Racks and a bin stand on this plate under a pipetting robot; it is removed for cleaning and must return exactly. Datum: its centre, in mm.
- Rack columns x = -103, 0, 103; rows y = -240, -80, 80, 240. Each rack stands on four pins with M5 studs 10 long, at y ±80 and x ±21.5 (rows 1, 3) or ±35 (rows 2, 4). In column 3, row 3 has ±35 at its upper end, and row 4 has ±21.5.
- Column 2 has no racks in rows 3 and 4. A bin at (8, 92) has pins at (±49.3, ±50) and (0, ±79.3) from its centre.
- Eight 15 ml tubes stand at (±29, ±12), (0, ±30), (0, ±54) from (0, -240); their rims need 8 mm less height than the plate's top gives.
- Deck below: M5 at (±150, ±170); 6 mm dowels at (0, ±310), reaching 6 above the plate's underside.

Spills happen. Fifty a year.

The studs are 10 mm long and the tubes want to stand 8 mm lower, so a 12 mm plate serves both: full threads for the 46 pins, and 4 mm of floor under the tubes. It is laser-cut from 6061 at 318 by 664 mm, drilled and milled on a CNC machine, as a drill cannot cut the dowel's slot or the wells' flat floors, and anodised; it weighs about 6.8 kg.

The tubes' cones stand in blind wells, 10 mm across and 8 deep. Blind, because they also catch what drips from a tube.

To return exactly, the plate drops over the two dowels. One hole is reamed. The other is a slot along the line between them, 0.02 mm wider than its dowel and 1 mm longer, so it fixes the angle and ignores scatter in the 620 mm distance. Four countersunk M5 screws leave the top flat for wiping. The only holes that go right through are those that a pin or a screw fills, as a spill would run down an open one and under the plate.

CAD program (build123d, mm):

```python
"""Rack plate."""

from functools import cache
from math import atan2, degrees
from build123d import *

UP = (0, 0, 1)
DOWN = (0, 0, -1)
CENTRE = (0, 0)


def grid(xs, ys):
    return [(x, y) for x in xs for y in ys]


def row(count, pitch, middle=0):
    return [middle + (k - (count - 1) / 2) * pitch for k in range(count)]


PITCH = {2.5: 0.45, 3: 0.5, 4: 0.7, 5: 0.8, 6: 1, 8: 1.25}
CLEARANCE = {2.5: 2.9, 3: 3.4, 4: 4.5, 5: 5.5, 6: 6.6, 8: 9}
SUNK_HEAD = 2.24  # ISO 10642: head over thread diameter
DOWEL_SLOT_PLAY, DOWEL_SLOT_TRAVEL = 0.02, 1  # across and along the slot of a dowel that only clocks its piece
RACK_PLATE_T = 12
RACK_PLATE_SIZE = (318, 664)
RACK_PLATE_SCREWS = grid(row(2, 300), row(2, 340))
RACK_PLATE_DOWELS, RACK_DOWEL_DEPTH = grid([0], row(2, 620)), 7  # the plate comes back to its taught points after cleaning
RACK_PITCH = 160
RACK_W = 90
RACK_X, RACK_Y = row(3, 103), row(4, RACK_PITCH)  # places on the rack plate
TIP_LEGS = grid(row(2, 43), row(2, RACK_PITCH))
STRIP_LEGS = grid(row(2, 70), row(2, RACK_PITCH))
LEG_D = 8
TUBE_RACK_AT = (RACK_X[1], RACK_Y[0])
BIN_AT = (8, 92)
BIN_L = 150
SMALL_TUBES = grid(row(2, 58), row(2, 24)) + grid([0], row(2, 60) + row(2, 108))  # 15 ml centrifuge tubes
RACK_PINS = [(x + dx, y + dy) for x in RACK_X for y, legs in zip(RACK_Y, 2 * (TIP_LEGS, STRIP_LEGS)) for dx, dy in legs if x < 0 or y < 0]
RACK_PINS += [(RACK_X[2] + x, y + dy) for y, legs in ((RACK_Y[2], TIP_LEGS[::2] + STRIP_LEGS[1::2]), (RACK_Y[3], TIP_LEGS)) for x, dy in legs]
BIN_PINS = grid(row(2, RACK_W + LEG_D + 0.6), row(2, 100)) + grid([0], row(2, BIN_L + LEG_D + 0.6))  # the bin's seat
TUBE_SINK_D, TUBE_SINK = 10, 8  # blind wells take the 15 ml tubes' cones and catch spills; the rims stand 10 under the raised tip


def rect(x0, x1, y0, y1, radius=0):
    with BuildSketch() as sketch, Locations(((x0 + x1) / 2, (y0 + y1) / 2)):
        RectangleRounded(x1 - x0, y1 - y0, radius) if radius else Rectangle(x1 - x0, y1 - y0)
    return sketch.sketch


def panel(width, depth, radius=0, about=CENTRE):
    return rect(*row(2, width, about[0]), *row(2, depth, about[1]), radius)


def slots(width, travel, angle, *spots):
    with BuildSketch() as sketch, Locations(*(spots or [CENTRE])):
        SlotCenterToCenter(travel, width, rotation=angle)
    return sketch.sketch


def pad(sketch, start, end, plane=Plane.XY, mode=Mode.ADD):
    extrude(plane.offset(start) * sketch, amount=end - start, dir=plane.z_dir, mode=mode)


def pocket(sketch, start, end, plane=Plane.XY):
    pad(sketch, start, end, plane, Mode.SUBTRACT)


def at_z(z, spots=(CENTRE,), about=CENTRE):
    return [(about[0] + x, about[1] + y, z) for x, y in spots]


ON_END = (Align.CENTER, Align.CENTER, Align.MIN)


def drilled(diameter, depth, spots, way):
    with Locations(*(Plane(spot, z_dir=way) for spot in spots)):
        Cylinder(diameter / 2, depth, align=ON_END, mode=Mode.SUBTRACT)


def tapped(size, depth, spots, way):
    """A thread at its major diameter, and the tap drill's run-on of two pitches."""
    drilled(size, depth, spots, way)
    drilled(size - PITCH[size], depth + 2 * PITCH[size], spots, way)


def reamed(diameter, depth, spots, way):
    """A dowel's hole, and the drill's run-on."""
    drilled(diameter, depth, spots, way)
    drilled(round(diameter - 0.1, 1), depth + 1, spots, way)


def dowel_slot(diameter, datum, spot):
    """Points at the pilot or dowel that centres the piece, and takes up the scatter of their distance."""
    x, y = from_centre(spot, datum)
    return slots(diameter + DOWEL_SLOT_PLAY, DOWEL_SLOT_TRAVEL, degrees(atan2(y, x)), spot)


def dowel_seats(diameter, depth, z, spots, way):
    """A reamed hole and a slot, for two upright dowels that are pressed into the other piece."""
    reamed(diameter, depth, at_z(z, spots[:1]), way)
    pocket(dowel_slot(diameter, *spots), *sorted((z, z + depth * way[2])))


def countersunk(size, depth, spots, way, below=0):
    drilled(CLEARANCE[size], depth, spots, way)
    rim = SUNK_HEAD * size / 2 + below
    with Locations(*(Plane(spot, z_dir=way) for spot in spots)):
        Cone(rim, size / 2, rim - size / 2, align=ON_END, mode=Mode.SUBTRACT)


def from_centre(spot, centre):
    return spot[0] - centre[0], spot[1] - centre[1]


@cache
def make_rack_plate():
    with BuildPart() as part:
        pad(panel(*RACK_PLATE_SIZE, 2), 0, RACK_PLATE_T)
        tapped(5, RACK_PLATE_T, at_z(0, RACK_PINS) + at_z(0, BIN_PINS, BIN_AT), UP)  # a pin fills each, so no spill runs through
        drilled(TUBE_SINK_D, TUBE_SINK, at_z(RACK_PLATE_T, SMALL_TUBES, TUBE_RACK_AT), DOWN)
        dowel_seats(6, RACK_DOWEL_DEPTH, 0, RACK_PLATE_DOWELS, UP)
        countersunk(5, RACK_PLATE_T, at_z(RACK_PLATE_T, RACK_PLATE_SCREWS), DOWN)
    return part.part


result = make_rack_plate()
```
